Needed: the housing over a vacuum robot's brush roller, which leads dirty air to the dust bin and carries the parts around it. 60,000 a year. Coordinates: x from the middle, y rearward from the roller's axis, z from the floor.

- Roller: 42 mm diameter, 137 mm long, axis at z 21; it comes out downward.
- Chassis: seats at z 16; bosses for 2.9 mm screws at (±22, -37) and (±55, 36.8), tops at z 18.
- Bin seal: around a 66 x 14.6 mm port centred at z 55.7. It needs a flat face at y 38.9, leaning forward 0.6°.
- Circuit board: 2.9 mm screws at (±58, 19) and (±22, -20), underside at z 70.
- Drive gearbox at +x: a 17 mm boss on the axis, and 2.2 mm screws into feet at (73.5, -7.1, 52.9) and (73.7, -30.2, 33.5). Its motor, 27.7 mm across, lies along x over the hood's front, from x 74 to 33, centred at y -26.8, z 53.
- Bearing cap at -x: 13.6 mm wide, fitted from below.
- Roller frame: snaps in from below, with the top of its plate at z 10, against the hood's foot. On it lies the root of a rubber scraper, 140 mm long and 1.2 mm thick, which the hood's rear wall holds down.
- Suction 1,500 Pa; roller torque 0.15 N m at peak.

One ABS moulding does all of this, so air path, roller and gearbox line up without adjustment. Suction over the 143 x 48 mm chamber pulls with only about 10 N, and 2.2 mm walls suffice.

The arch has a 24 mm inside radius, centred 1 mm ahead of the roller. That leaves 3 mm above the bristles, 4 ahead and 2 behind. A chimney, 67.6 x 19.4 mm inside, rises from its rear half into a spout of 66.8 x 16 mm, a little larger than the bin's port. The land around the spout's mouth is about 2 mm wide and takes the seal.

Both end walls have slots open at the bottom: the bearing cap slides up into one, and the gearbox's boss lies in the other. A fin at +x takes the gearbox screws; it is 2.4 mm thick at its foot, and its draft leaves 1.6 mm at the upper screw. Four posts carry the board, with their feet cored out. The mould needs two slides: one for the spout, one for the fin's holes.

The flange rests on the chassis's front and rear seats. The rear seat begins at y 33.9, so a flange that ended at y 33.3 would stop 0.6 mm short of it and leave only the two screw ears to carry the hood there. The flange's rear edge is therefore at y 35.3, 1.4 mm onto the seat, with a round notch, 8 mm across, about each of the two rear bosses.

The part in CadQuery (millimetres):

```python
"""Roller hood. The roller's axis is at y -61 here, so each y is 61 less than in the brief; x and z are the same."""

from math import acos, atan2, cos, degrees, hypot, radians, sin, tan
import cadquery as cq

SIDES = (1, -1)  # left, right
DRAFT, SHUT_OFF = 0.6, 3  # of walls, and of notches where the mould's halves shut on each other
CORNER_R, ROOT_R = 1, 0.5  # inside corners between walls, and at the roots of ribs and bosses
UNDER = 8
LARGE = {"pilot": 2.3, "clear": 3.2, "boss": 6}
SMALL = {"clear": 2.4}
ROLLER_Y = -61
ROLLER_R = 21
ROLLER_Z = ROLLER_R
FRAME_Y = (-92.9, -27.5)
FRAME_T = 2
MOUTH_X = 70.3
MOUTH_Y = (-86.5, -37.8)
FLANGE_Z = 16
SCRAPER_T = 1.2
HOOD_X, HOOD_R, HOOD_WALL, FIN_T, CAP_W = 71.7, 24, 2.2, 2.4, 14
HOOD_EARS = [(s * x, y, a) for x, y, a in ((22, -98, -90), (55, -24.2, 90)) for s in SIDES]
DUCT_X, DUCT_Z = 36, (45.4, 66)
DRIVE_X = 75.6
DRIVE_ANGLE = 50
DRIVE_BOSS = 17
BELT_LUGS = [(29, -15.1), (29, 15.1)]
BAY = (91.5, -22.5, 65)  # half width, front, rear
BOARD_Z = 70
BOARD_POSTS = [(s * x, y) for x, y in ((58, -42), (22, -81)) for s in SIDES]


def polar(r, angle, x=0, y=0):
    return x + r * cos(radians(angle)), y + r * sin(radians(angle))


def hull(x0, x1, *circles):
    """A band drawn round circles (y, z, r), listed anticlockwise, and run along x."""
    pairs = list(zip(circles, circles[1:] + circles[:1]))
    out = [degrees(atan2(b[1] - a[1], b[0] - a[0]) - acos((a[2] - b[2]) / hypot(b[0] - a[0], b[1] - a[1]))) for a, b in pairs]
    band = cq.Workplane("YZ", origin=(x0, 0, 0)).moveTo(*polar(circles[0][2], out[-1], *circles[0][:2]))
    for k, (a, b) in enumerate(pairs):
        middle = out[k - 1] + (out[k] - out[k - 1]) % 360 / 2
        band = band.threePointArc(polar(a[2], middle, *a[:2]), polar(a[2], out[k], *a[:2]))
        band = band.lineTo(*polar(b[2], out[k], *b[:2]))
    return band.close().extrude(x1 - x0)


def block(x0, x1, y0, y1, z0, z1, draft=DRAFT):
    """A rectangle at z0, drawn in by the draft on its way up or down to z1."""
    plane = cq.Workplane("XY", origin=((x0 + x1) / 2, (y0 + y1) / 2, z0))
    return plane.rect(x1 - x0, y1 - y0).extrude(z1 - z0, taper=draft)


def discs(d, places, z0, z1):
    return cq.Workplane("XY", origin=(0, 0, z0)).pushPoints([p[:2] for p in places]).circle(d / 2).extrude(z1 - z0)


def turned(points, places):
    """A profile in (r, z), revolved about z at each place."""
    core = cq.Workplane("XZ").polyline(points).close().revolve(360, (0, 0, 0), (0, 1, 0)).val()
    return cq.Workplane("XY").pushPoints(places).eachpoint(lambda loc: core.moved(loc))


def slot(width, x0, x1, grow=0):
    """A U, open downward, about the roller's axis in (y, z)."""
    r = width / 2 + grow
    return hull(x0, x1, (ROLLER_Y, ROLLER_Z, r), (ROLLER_Y, ROLLER_Z - 20, r + 20 * sin(radians(SHUT_OFF))))


def hood_arch(grow=0):
    y, foot = ROLLER_Y - 1, UNDER + FRAME_T - 5
    return hull(-100, 100, (y, ROLLER_Z, HOOD_R + grow), (y - HOOD_R - 0.4, foot, 1 + grow), (y + HOOD_R + 4, foot, 1 + grow))


def chimney(grow=0):
    x = DUCT_X - HOOD_WALL + grow
    return block(-x, x, ROLLER_Y + 3 - grow, ROLLER_Y + HOOD_R - 1.6 + grow, ROLLER_Z + 2, DUCT_Z[1] - HOOD_WALL + grow)


def roller_chamber():
    chamber = hood_arch().intersect(block(-HOOD_X, HOOD_X, -120, 0, UNDER + FRAME_T, 60))
    return chamber.faces("<X or >X").edges("not <Z").fillet(CORNER_R)


def spout_bore():
    x, z0, z1 = DUCT_X - 2.6, DUCT_Z[0] + 2.2, DUCT_Z[1] - 2.4
    y0, y1 = BAY[1] + 1, ROLLER_Y + HOOD_R - 3
    outline = cq.Sketch().rect(2 * x, z1 - z0).vertices().fillet(1.5)
    return cq.Workplane("XZ", origin=(0, y0, (z0 + z1) / 2)).placeSketch(outline).extrude(y0 - y1, taper=DRAFT)


DRIVE = cq.Plane(origin=(DRIVE_X, ROLLER_Y, ROLLER_Z), xDir=(0, *polar(1, 180 - DRIVE_ANGLE)), normal=(1, 0, 0))
drive_screws = [DRIVE.toWorldCoords(p).toTuple()[1:] for p in BELT_LUGS]
slope = tan(radians(DRAFT))

base, x, end = UNDER + FRAME_T, HOOD_X + HOOD_WALL, BAY[1] + 0.4

# Arch, flange and skirt, cut to length between the drafted end faces
hood = (
    hood_arch(HOOD_WALL)
    .intersect(block(-100, 100, -120, 0, FLANGE_Z, 60, 0))
    .union(block(-100, 100, FRAME_Y[0] - 1.4, BAY[1] - 3.2, FLANGE_Z, FLANGE_Z + 2, 0))
    .union(block(-90, 90, MOUTH_Y[0] - 2.8, MOUTH_Y[1] + 6, FLANGE_Z, base))
    .edges(cq.selectors.BoxSelector((-95, -90, FLANGE_Z - 1), (95, -30, FLANGE_Z + 3)))
    .fillet(CORNER_R)
    .intersect(block(-x, x, -120, 0, FLANGE_Z, 60).union(block(-x, x, -120, 0, FLANGE_Z, base)))
)

# Chimney, and posts for the main board
hood = (
    hood.union(chimney(HOOD_WALL))
    .edges("|X")
    .edges(cq.selectors.NearestToPointSelector((0, ROLLER_Y + 1, ROLLER_Z + HOOD_R + HOOD_WALL)))
    .fillet(CORNER_R)
)
foot, post_r = ROLLER_Z + 10, LARGE["boss"] / 2
posts = turned([(0, foot), (post_r + (BOARD_Z - foot) * slope, foot), (post_r, BOARD_Z), (0, BOARD_Z)], BOARD_POSTS)
hood = (
    hood.union(posts)
    .edges()
    .filter(lambda e: e.BoundingBox().zmin > foot and e.BoundingBox().zmax < foot + 14)
    .fillet(ROOT_R)
)
hood = hood.cut(discs(8, HOOD_EARS[2:], FLANGE_Z, FLANGE_Z + 2))  # clears the chassis's rear bosses
hood = hood.union(
    cq.Workplane("XY", origin=(0, 0, FLANGE_Z + 2))
    .pushPoints([polar(-4, a, ear_x, ear_y) for ear_x, ear_y, a in HOOD_EARS])
    .slot2D(8 + 7, 7, 90)
    .extrude(2)
)

# Fin for the gear case, and spout to the bin
(y0, z0), (y1, z1) = drive_screws
fin = (
    cq.Workplane("YZ", origin=(60, 0, 0))
    .polyline([(y0 + 4, z0 + 3.5), (y0 - 2.5, z0 + 3.5), (y0 - 6, 42), (y1 + 6, z1 + 3.2), (y1 - 3.2, z1 + 3.2), (y1 - 3.8, FLANGE_Z + 1), (y0 + 8, FLANGE_Z + 1)])
    .close()
    .extrude(20)
    .intersect(block(x - FIN_T, x, -120, 0, FLANGE_Z, 70))
)
spout = block(0.3 - DUCT_X, DUCT_X - 0.3, ROLLER_Y + HOOD_R - 2, end, *DUCT_Z).cut(
    cq.Workplane("YZ", origin=(-50, 0, 0))
    .polyline([(end - 20, DUCT_Z[0]), (end + 1, DUCT_Z[0]), (end + 1, DUCT_Z[0] + 0.3)])
    .close()
    .extrude(100)
)
hood = (
    hood.union(fin)
    .union(spout)
    .edges("|X")
    .edges(cq.selectors.NearestToPointSelector((0, ROLLER_Y + HOOD_R, DUCT_Z[0])))
    .fillet(CORNER_R)
)
hood = hood.cut(roller_chamber()).cut(chimney().edges().fillet(CORNER_R)).cut(spout_bore())

# In the end walls: for the gearbox's boss at +x, and for the bearing cap at -x
hood = hood.cut(slot(DRIVE_BOSS, HOOD_X - 2, x + 1, 0.1)).cut(slot(CAP_W, -x - 1, 2 - HOOD_X))
hood = hood.cut(block(-MOUTH_X, MOUTH_X, MOUTH_Y[1], FRAME_Y[1], base, base + SCRAPER_T + 0.1, 0))  # the rear wall holds the scraper's root down
hood = hood.cut(cq.Workplane("YZ", origin=(x - 3, 0, 0)).pushPoints(drive_screws).circle(SMALL["clear"] / 2).extrude(4))
hood = hood.cut(discs(LARGE["clear"], HOOD_EARS, FLANGE_Z + 2, FLANGE_Z + 4))

# Cored holes for tapping screws, each with a lead-in
r, depth = LARGE["pilot"] / 2, 20
hood = hood.cut(
    turned([(0, BOARD_Z), (r + 0.35, BOARD_Z), (r, BOARD_Z - 0.35), (r - depth * slope, BOARD_Z - depth), (0, BOARD_Z - depth)], BOARD_POSTS)
)
top = BOARD_Z - 22
hood = hood.cut(turned([(0, foot), (1.8, foot), (1.8 - (top - foot) * slope, top), (0, top)], BOARD_POSTS))  # cores the posts' feet

result = hood
```
